Please enclose the left side of a floor robot's base, over the drive wheel. 800 a year.

Coordinates from the robot's middle on the floor: x left, y rearward, z up. The wheel is 165 mm in diameter, spans x = 255 to 305, and has its axle at y = −17. In front, a bumper ends at y = −74 and moves 2 mm back. Its outside is at x = 338 there, and the base's line continues to 345 at y = 3, then round the robot's middle; its top is 155 mm high. Beside the neck, the bumper's edge is at x = 225.5. A narrower neck with its side at x = 206 rises from it and joins a front cover at y = −150. The body's underside is at about 203 mm.

A steel wall at x = 201.8 has M5 threads at y = 15 and 120, z = 186. Behind y = 37 a squeegee is lifted to z = 104. A hand must reach its knob at x = 152, y = 275. Expect splashes and knocks.

One ABS moulding, 3.5 mm thick, covers base, neck and wheel. The wheel reaches 165 mm up, higher than the base's top at 155 mm, so an arch bulges out of the top over it. Inside, the arch keeps at least 5 mm from the tyre.

The base part starts at y = −71.5, which leaves the bumper its 2 mm; the neck part runs on to the front cover. From about y = 31 rearward everything below z = 108 is cut away, so the raised squeegee has room. It ends at y = 212, and a round scallop of 46 mm radius behind the neck lets a hand in to the knob.

The mould opens upright: the base's side leans by 1° and the neck by 1.5°. The neck's top edge at z = 200 is hidden under the body and takes the sprue.

Two M5 screws hold it to the steel wall. Their shallow recesses run out upward, and their 5.5 mm holes, which lie across the pull, are drilled.

The neck's inside leans by 1.5° too. Left plain, it is pulled flat against the upright steel by the screws: the arch sinks by 2.5 mm at the tyre's outer shoulder, which leaves 3.5 mm there instead of 6, and the side hangs 3.5 mm below the bumper's. So each screw has a pad on the inside, 20 mm wide, from the top edge down to z = 174, just above the arch's hollow. It leans by only 0.25° and so grows from 0.1 to 0.6 mm; the arch then sinks by 0.4 mm and keeps 5.6 mm, and the side hangs 0.6 mm low.

The model, in CadQuery:

```python
"""Left cover."""

import math
import cadquery as cq

FAR = 450  # clear of the robot in plan
COVER_WALL, SEAM = 3.5, 1.5
BAND_TOP = 296
BASE_FRONT, BASE_ARCS, BASE_Z, BASE_DRAFT = -342, [(415, 25), (270, 40), (415, 25)], 46, 1  # radius and sweep of each arc, from the nose to the side
BEVEL_FRONT, BEVEL_ARCS, BEVEL_LEAN, BASE_EDGE = -327, [(396, 25), (270, 40), (396, 25)], 15, 6  # at the top
DECK_Z, DECK_FALL = 156, 0.7  # the base's top above the middle, and its fall to the front in degrees
BASE_JOINT, BASE_END, NOTCH_Y, NOTCH_Z = -72, 212, 31, 108
SCALLOP = ((226, 214), 46)  # behind the neck, for the hand at the squeegee's knob
NECK_R, NECK_HALF, NECK_REAR, NECK_TOP, NECK_FOOT, NECK_JOINT, NECK_OPEN = 252, 206, 185, 200, 18, -150, 160
SIDE_SCREWS = [(15, 186), (120, 186)]
SIDE_PAD = (20, 174, 201.85, 0.25)  # behind each side screw, nearly upright like the steel: width, foot, x at the top edge, and lean in degrees
AXLE_Y, WHEEL_D, WHEEL_W, WHEEL_X, ARCH_GAP, ARCH_BLEND = -17, 165, 50, 255, 9, 24
ARCH_MARK = (16, 2, 186)  # a small block on the neck, above the axle: width, depth and top


def lean(angle):
    return math.tan(math.radians(angle))


def outward(heading):
    """The way to the right of a heading in plan, in degrees from x."""
    return cq.Vector(math.sin(math.radians(heading)), -math.cos(math.radians(heading)), 0)


def neck_plan(grow):
    x, rear = NECK_HALF + grow, NECK_REAR + grow
    front = -math.sqrt((NECK_R + grow) ** 2 - x**2)
    return (
        cq.Sketch()
        .segment((x, front), (x, rear))
        .segment((x, rear), (-x, rear))
        .segment((-x, rear), (-x, front))
        .arc((-x, front), (0, -NECK_R - grow), (x, front))
        .assemble()
        .vertices()
        .fillet(24 + grow)
    )


def base_plan(front, arcs, inset, z=0):
    """The base's outline at height z: the arcs on both sides, closed by a half circle at the back."""
    back, heading = 0, 0
    for radius, sweep in arcs:
        back += radius * (outward(heading + sweep).x - outward(heading).x)
        heading += sweep

    nose, half = arcs[0]
    heading = -half
    point = cq.Vector(0, front + nose, 0) + outward(heading) * nose
    start = point - outward(heading) * inset
    plan = cq.Workplane("XY", origin=(0, 0, z)).moveTo(start.x, start.y)
    for radius, sweep in [(nose, 2 * half), *arcs[1:], (back, 180), *arcs[:0:-1]]:
        centre = point - outward(heading) * radius
        middle = centre + outward(heading + sweep / 2) * (radius - inset)
        heading += sweep
        point = centre + outward(heading) * radius
        end = point - outward(heading) * inset
        plan = plan.threePointArc((middle.x, middle.y), (end.x, end.y))
    return plan.close()


def base_form(inset):
    above_deck = (
        cq.Workplane(cq.Plane((0, 0, DECK_Z - inset), (1, 0, 0), (0, -lean(DECK_FALL), 1)))
        .rect(2 * FAR, 2 * FAR)
        .extrude(100)
    )
    sides = base_plan(BASE_FRONT, BASE_ARCS, inset - (BASE_Z - 10) * lean(BASE_DRAFT), z=10).extrude(200, taper=BASE_DRAFT)
    return (
        base_plan(BEVEL_FRONT, BEVEL_ARCS, inset * 1.03 - DECK_Z * lean(BEVEL_LEAN))
        .extrude(DECK_Z + 20, taper=BEVEL_LEAN)
        .cut(above_deck)
        .faces(">Z")
        .edges()
        .fillet(BASE_EDGE - inset)
        .intersect(sides)
    )


def plinth_form(inset):
    """The base with its neck and the left wheel arch."""
    neck = cq.Workplane("XY", origin=(0, 0, DECK_Z - 16)).placeSketch(neck_plan(1 - inset)).extrude(90, taper=1.5)
    neck_foot = cq.selectors.BoxSelector(
        (-NECK_HALF - 9, -NECK_R - 8, DECK_Z - 12), (NECK_HALF + 9, NECK_REAR + 10, DECK_Z + 10), boundingbox=True
    )
    form = base_form(inset).union(neck).edges(neck_foot).fillet(12 + inset)

    r, x = WHEEL_D / 2 + ARCH_GAP - inset, WHEEL_X + WHEEL_W + 9 - inset / 2
    section = (
        cq.Sketch()
        .polygon([(150, 0), (x + 20, 0), (x + 20, r - 22), (x, r), (150, r + 6), (150, 0)])
        .vertices(">>Y[-2]")
        .fillet(ARCH_BLEND - inset)
    )
    upper = cq.Workplane("XY", origin=(0, 0, DECK_Z - 10)).box(2 * FAR, 2 * FAR, FAR, centered=(True, True, False))
    arch = (
        cq.Workplane("XY", origin=(0, AXLE_Y, WHEEL_D / 2))
        .placeSketch(section)
        .revolve(360, (0, 0, 0), (1, 0, 0))
        .intersect(upper)
    )
    return form.union(arch)


# The block on the neck widens downwards into the arch
mark_foot = WHEEL_D + ARCH_GAP
mark_height = ARCH_MARK[2] - mark_foot
mark_spread = 2 * mark_height * lean(1)
mark = (
    cq.Workplane("XY", origin=(NECK_HALF - ARCH_MARK[1] / 2, AXLE_Y, mark_foot))
    .rect(3 * ARCH_MARK[1] + mark_spread, ARCH_MARK[0] + mark_spread)
    .extrude(mark_height, taper=1)
)
outside = plinth_form(0).union(mark)

# The screws' recesses run up under the body
for y, z in SIDE_SCREWS:
    recess = (
        cq.Workplane(cq.Plane((NECK_HALF - 1, y, z), (-0.01, 0, 1), (1, 0, 0.01)))
        .moveTo(0, 5.5)
        .threePointArc((-5.5, 0), (0, -5.5))
        .lineTo(40, -6.5)
        .lineTo(40, 6.5)
        .close()
        .extrude(10)
    )
    outside = outside.cut(recess)

height = cq.Workplane("XY", origin=(0, 0, BASE_Z)).box(
    2 * FAR, 2 * BASE_END + 300, NECK_TOP - BASE_Z, centered=(True, True, False)
)
shell = outside.cut(plinth_form(COVER_WALL)).intersect(height)

# The cover's outline in plan
scallop = (
    cq.Workplane("XY")
    .center(*SCALLOP[0])
    .circle(SCALLOP[1])
    .extrude(BAND_TOP)
    .cut(cq.Workplane("XY").placeSketch(neck_plan(5)).extrude(BAND_TOP))
)
outline = (
    cq.Workplane("XY")
    .placeSketch(neck_plan(NECK_FOOT - SEAM / 3))
    .extrude(BAND_TOP)
    .union(cq.Workplane("XY", origin=(0, BASE_JOINT + SEAM / 3, 0)).box(FAR, FAR, BAND_TOP, centered=False))
    .intersect(
        cq.Workplane("XY", origin=(NECK_OPEN, NECK_JOINT + SEAM / 3, 0)).box(
            FAR, BASE_END - NECK_JOINT, BAND_TOP, centered=False
        )
    )
    .cut(scallop)
)
cover = shell.intersect(outline)

notch = (
    cq.Workplane("YZ")
    .polyline([(NOTCH_Y - 2, 0), (FAR, 0), (FAR, NOTCH_Z), (NOTCH_Y + 2, NOTCH_Z)])
    .close()
    .extrude(FAR)
    .edges("|X")
    .edges(cq.selectors.NearestToPointSelector((FAR / 2, NOTCH_Y + 2, NOTCH_Z)))
    .fillet(10)
)
cover = cover.cut(notch)

width, foot, x, angle = SIDE_PAD
for y, _ in SIDE_SCREWS:
    pad = (
        cq.Workplane("XZ", origin=(0, y, 0))
        .polyline(
            [
                (x, NECK_TOP),
                (x + (NECK_TOP - foot) * lean(angle), foot),
                (NECK_HALF - 2, foot),
                (NECK_HALF - 2, NECK_TOP),
            ]
        )
        .close()
        .extrude(width / 2, both=True)
    )
    cover = cover.union(pad)

screw_holes = cq.Workplane("YZ", origin=(NECK_HALF, 0, 0)).pushPoints(SIDE_SCREWS).circle(5.5 / 2).extrude(-9)
result = cover.cut(screw_holes)
```
